- One wall of the box that guides a gantry's vertical ram. It holds two of the ram's four guide blocks.
- Datum: the corner of its rear and lower edges; x forward, z up.
- Blocks on the inner face, centred at x = 110, z = 55 and 250; each has M8 threads at 40 x 40, 10 deep, and a steel body 70 long.
- Rear wall at x = 0 and front wall at x = 182: M6 screws enter at z = 50, 125, 200 and 275.
- Carriage plate at z = 0: M8 screws enter at x = 25 and 155.
- The box ends at z = 325.
- Load: each block pushes or pulls with up to 4.5 kN, square to the wall.
- Dry hall; the part travels.
- Make 40 a year.

A block's 4.5 kN bends the wall between its rear and front edges. I take a strip as wide as the block's 70 mm steel body. With 15 mm of 6061-T6 it sees about 100 MPa across the screw holes, well inside the alloy's strength. Aluminium keeps the carriage light.

The plate is 182 x 325 x 15, milled all over so that both blocks sit in one plane. Eight M8 screws go in from outside, in counterbores 8 deep. The heads finish flush, and 7 of metal remains under them.

All other threads are in the edges, at mid-thickness: four M6 at the rear, four at the front and two M8 below. An M8 leaves 3.5 of wall on each side, so a thinner plate would crowd it. These holes are drilled in a jig.

The model, in FreeCAD:

```python
"""Motor side plate. Its inner face lies on z = 0, y is up and x runs rearward; the brief's datum corner is at x = -125, y = 0."""

import FreeCAD as App
import Part
from FreeCAD import Vector

PAD_T = 15
GUIDE_H = 45
BLOCK_HOLES = 40
DECK = PAD_T + GUIDE_H  # from the ram's face to the box's rear wall
SADDLE_T = 25
RAM_X = 235
RAM = 100
BOX_H = 325
BACK_T = SADDLE_T
SIDE_T = 15
FRONT_GAP = 22
BOX_SCREWS = (50, 125, 200, 275)
SIDE_FEET = (150, 280)
Z_BLOCKS = (55, 250)
BACK_X = RAM_X - RAM / 2 - DECK - BACK_T
SIDE_X = (BACK_X + BACK_T, RAM_X + RAM / 2 + FRONT_GAP)
PITCH = {3: 0.5, 4: 0.7, 5: 0.8, 6: 1, 8: 1.25, 10: 1.5, 12: 1.75, 16: 2, 18: 1}
CLEARANCE = {3: 3.4, 4: 4.5, 5: 5.5, 6: 6.6, 8: 9, 10: 11, 12: 13.5, 16: 17.5}
COUNTERBORE = {3: 6, 5: 10, 6: 11, 8: 14, 10: 18}


def spaced(pitch, count=2, middle=0):
    return [middle + pitch * (k - (count - 1) / 2) for k in range(count)]


def pairs(middles, pitch):
    return [v for middle in middles for v in spaced(pitch, 2, middle)]


def core_depth(size, depth):
    """A blind thread is drilled 2.5 pitches deeper than it is tapped."""
    return depth + 2.5 * PITCH[size]


def screw_hole(size, depth, sink, at, into):
    return [Part.makeCylinder(CLEARANCE[size] / 2, depth, at, into),
            Part.makeCylinder(COUNTERBORE[size] / 2, sink, at, into)]


def tapped_hole(size, depth, at, into):
    return [Part.makeCylinder(size / 2, depth, at, into),
            Part.makeCylinder((size - PITCH[size]) / 2, core_depth(size, depth), at, into)]


def side_plate_holes():
    """Drawn as seen from outside the box, y up."""
    holes = []
    # blocks
    for x in spaced(BLOCK_HOLES, 2, RAM_X):
        for y in pairs(Z_BLOCKS, BLOCK_HOLES):
            holes += screw_hole(8, SIDE_T, 8, Vector(-x, y, SIDE_T), Vector(0, 0, -1))
    # back and front
    for y in BOX_SCREWS:
        holes += tapped_hole(6, 15, Vector(-SIDE_X[0], y, SIDE_T / 2), Vector(-1, 0, 0))
        holes += tapped_hole(6, 17, Vector(-SIDE_X[1], y, SIDE_T / 2), Vector(1, 0, 0))
    # base
    for x in SIDE_FEET:
        holes += tapped_hole(8, 17, Vector(-x, 0, SIDE_T / 2), Vector(0, 1, 0))
    return holes


result = Part.makeBox(SIDE_X[1] - SIDE_X[0], BOX_H, SIDE_T, Vector(-SIDE_X[1], 0, 0))
for hole in side_plate_holes():
    result = result.cut(hole)
result = result.removeSplitter()
Part.show(result)
```
